- Upright on the right side of a hanging wafer robot's frame. It ties the bottom plate to the mounting plate above.
- Datum: turn axis (x right, y to the rear) and the bottom plate's top, z = 0. The mounting plate's underside is at z = 507.
- Both plates are screwed to it with three M6 at x = 103, y = 0 and ±30.
- Two covers lie on its outer face, x = 111: M4 at y = ±38, z = 39, 179, 319 and 459.
- Valve plate standoffs: M4 in a face at y = −48, x = 103, z = 194 and 434.
- Drag chain bracket: M4 in a face at y = 48, x = 104, z = 229 and 265.
- The lift's turn motor mount passes inside, out to x = 94.3.
- If the lift jams against the mounting plate at 2,150 N, 46 from the opposite upright's screws, the stay is pulled with at most 2,150 × 46 / 206 = 480 N.
- Two people lift the robot, so mass counts.
- 300 a year, in clean, dry air.

The stay has to hold two plates 507 apart and offer threads on five sides, while the load is small. I mill it from 6061-T6 plate as a bar 96 wide and 14 thick.

The thickness comes from the M6 threads that run into its ends. They leave 3 of metal toward the inside and 5 toward the outside. The inner face at x = 97 clears the passing motor mount by 2.7.

Three windows of 56 × 130 take out about 0.8 kg of 1.8. What remains is two uprights 20 wide. At a cover screw their section is about 480 mm², so 480 N gives 1 MPa. The cover screws sit in the middle of the uprights.

The solid ends are 30 and 31 high. The M6 drillings go 15 deep and so stop well short of the windows. The windows' corners have a radius of 12, which a stout cutter can mill.

The part in CadQuery (millimetres):

```python
"""Stay."""

import math
import cadquery as cq

UP, DOWN = 1, -1


def grid(xs, ys):
    return [(x, y) for x in xs for y in ys]


def pair(offset, middle=0):
    return middle - offset, middle + offset


PITCH = {2.5: 0.45, 3: 0.5, 4: 0.7, 5: 0.8, 6: 1}
PLATE_TOP = 580  # over the body's underside
PLATE_THICK = 12
PLATE_UNDER = PLATE_TOP - PLATE_THICK
FRAME_ROW = 103
STAY_SCREWS = grid([FRAME_ROW], [0, *pair(30)])
BODY_X = 111
DECK_UNDER, DECK_THICK = 49, 12
DECK_TOP = DECK_UNDER + DECK_THICK
FRAME_HEIGHT = PLATE_UNDER - DECK_TOP
FRAME_ENDS, FRAME_THREAD = ((0, UP), (FRAME_HEIGHT, DOWN)), 13
STAY_WIDTH, STAY_FACE = 96, 97
STAY_WINDOWS, STAY_WINDOW = (95, 253, 411), (56, 130)  # over the bottom plate
COVER_SCREWS = grid(pair(38), [100, 240, 380, 520])
CHAIN_Z = 336
CHAIN_BRACKET = 56
FIXED_BRACKET_SCREWS = grid([104], pair(18, CHAIN_Z - CHAIN_BRACKET / 2))
SERVICE_Z = 375
SERVICE_STAY_SCREWS = grid([FRAME_ROW], pair(120, SERVICE_Z))


def tap(body, size, z, depth, at, on="XY"):
    """Blind tapped holes from level z; the drill goes two pitches further. A negative depth goes down."""
    start = cq.Workplane(on).workplane(offset=z).pushPoints(at)
    thread = start.circle(size / 2).extrude(depth)
    drill = start.circle((size - PITCH[size]) / 2).extrude(depth + math.copysign(2 * PITCH[size], depth))
    return body.cut(thread).cut(drill)


def lowered(points, level):
    return [(u, z - level) for u, z in points]


stay = cq.Workplane("XY", origin=(STAY_FACE, 0, 0)).box(
    BODY_X - STAY_FACE, STAY_WIDTH, FRAME_HEIGHT, centered=(False, True, False)
)
windows = (
    cq.Workplane("YZ", origin=(STAY_FACE, 0, 0))
    .pushPoints([(0, z) for z in STAY_WINDOWS])
    .rect(*STAY_WINDOW)
    .extrude(BODY_X - STAY_FACE)
    .edges("|X")
    .fillet(12)
)
stay = stay.cut(windows)
for z, way in FRAME_ENDS:
    stay = tap(stay, 6, z, way * FRAME_THREAD, STAY_SCREWS)
stay = tap(stay, 4, BODY_X, -9, lowered(COVER_SCREWS, DECK_TOP), "YZ")
stay = tap(stay, 4, STAY_WIDTH / 2, -10, lowered(SERVICE_STAY_SCREWS, DECK_TOP), "XZ")
stay = tap(stay, 4, -STAY_WIDTH / 2, 10, lowered(FIXED_BRACKET_SCREWS, DECK_TOP), "XZ")

result = stay
```
